Our pool cleaner works flooded and has to be almost weightless. Please design the buoyancy for its nose: at least 0.7 litre, one piece, 30,000 a year.

Datum: middle plane x = 0, front axle y = 0 with the front at -y, pool floor z = 0. The hull's front wall stands at y = -9 to -10.2. Two pegs on it, at x = ±70 and z = 160, reach forward to y = -26; they are 11 mm across at the tip and widen by 0.6 degrees a side. The inner skin of the front panel follows y = -52.5 + x²/980 + (z - 125)²/1200. Screw wells and a cable grommet leave free the space within x = ±138 and z = 116 to 210.

It sees chlorinated water down to 5 m and must not soak it up. Assemblers fit it by hand before the panel goes on.

The space is a shallow dome, so the float copies it: flat behind, crowned in front, 1 mm clear of the panel's skin. It is 272 mm wide and 91 mm high, about 41 mm thick in the middle and 17 mm at the thinnest upper corners. With a mean thickness near 33 mm that makes about 0.8 litre.

The material is closed-cell foam, since open cells would fill at depth. It is foamed in a shut mould, which gives the crown directly; cutting it from block would waste foam and leave open cells on every face. The sides lean 2 degrees so that it leaves the mould.

Two blind holes take the pegs. They are 11.2 mm across at the mouth and narrow by 1 degree a side, more than the pegs do, so the foam grips harder toward the tip, by about 0.3 mm. It needs no screw or glue, and the panel shuts it in.

The model, in FreeCAD:

```python
"""Front float. Closed-cell foam between tub and front panel."""

import math
import FreeCAD as App
import Part
from FreeCAD import Vector

WALL = 2.5  # covers
TUB_TOP = (234, 157, -10.5, 358)
FLOAT_PEGS, FLOAT_PEG_Z = (-70, 70), 160
FRONT_Y, FRONT_Z, FRONT_R_PLAN, FRONT_R_SIDE = -62, 125, 490, 600  # foremost point and radii of the front's crown
PANEL_BACK = 7
Y = Vector(0, 1, 0)


def tan(degrees):
    return math.tan(math.radians(degrees))


def post(at, way, length, d, draft):
    """A round boss or core pin: d across at `at`, and growing along `way` by the draft."""
    return Part.makeCone(d / 2, d / 2 + length * tan(draft), length, at, way)


def outline(half, z0, z1, r, y, inset=0.0):
    """A closed oblong with round corners at y, moved inward by inset."""
    x, z0, z1, r = half - inset, z0 + inset, z1 - inset, r - inset
    m = r * (1 - math.sqrt(0.5))

    def line(a, b):
        return Part.LineSegment(Vector(a[0], y, a[1]), Vector(b[0], y, b[1])).toShape()

    def arc(a, b, c):
        return Part.Arc(Vector(a[0], y, a[1]), Vector(b[0], y, b[1]), Vector(c[0], y, c[1])).toShape()

    return Part.Wire([
        line((x, z0 + r), (x, z1 - r)),
        arc((x, z1 - r), (x - m, z1 - m), (x - r, z1)),
        line((x - r, z1), (-x + r, z1)),
        arc((-x + r, z1), (-x + m, z1 - m), (-x, z1 - r)),
        line((-x, z1 - r), (-x, z0 + r)),
        arc((-x, z0 + r), (-x + m, z0 + m), (-x + r, z0)),
        line((-x + r, z0), (x - r, z0)),
        arc((x - r, z0), (x - m, z0 + m), (x, z0 + r)),
    ])


def prism(half, z0, z1, r, start, end, draft):
    """The outline drawn from y = start to y = end, shrinking by the draft on its way."""
    first = outline(half, z0, z1, r, start)
    last = outline(half, z0, z1, r, end, abs(end - start) * tan(draft))
    return Part.makeLoft([first, last], True, True)


def crown_poles(a, b, middle, radius):
    """Poles of the parabola with this radius at its middle, from a to b: (place, rise) each."""
    return [((p + q) / 2, (p - middle) * (q - middle) / (2 * radius)) for p, q in ((a, a), (a, b), (b, b))]


def behind(depth):
    """All that lies more than depth behind the crown of the front."""
    plan = crown_poles(-210, 210, 0, FRONT_R_PLAN)
    side = crown_poles(50, 350, FRONT_Z, FRONT_R_SIDE)
    poles = [[Vector(x, FRONT_Y + depth + dx + dz, z) for x, dx in plan] for z, dz in side]
    surface = Part.BSplineSurface()
    surface.buildFromPolesMultsKnots(poles, (3, 3), (3, 3), (0, 1), (0, 1), False, False, 2, 2)
    return surface.toShape().extrude(Y * 200)


rear = TUB_TOP[2]
foam = prism(136, 118, 209, 8, rear, -70, 2).common(behind(PANEL_BACK + WALL + 1))
foam = foam.cut([post(Vector(x, rear, FLOAT_PEG_Z), Y * -1, 17, 11.2, -1) for x in FLOAT_PEGS])

result = foam
Part.show(result)
```
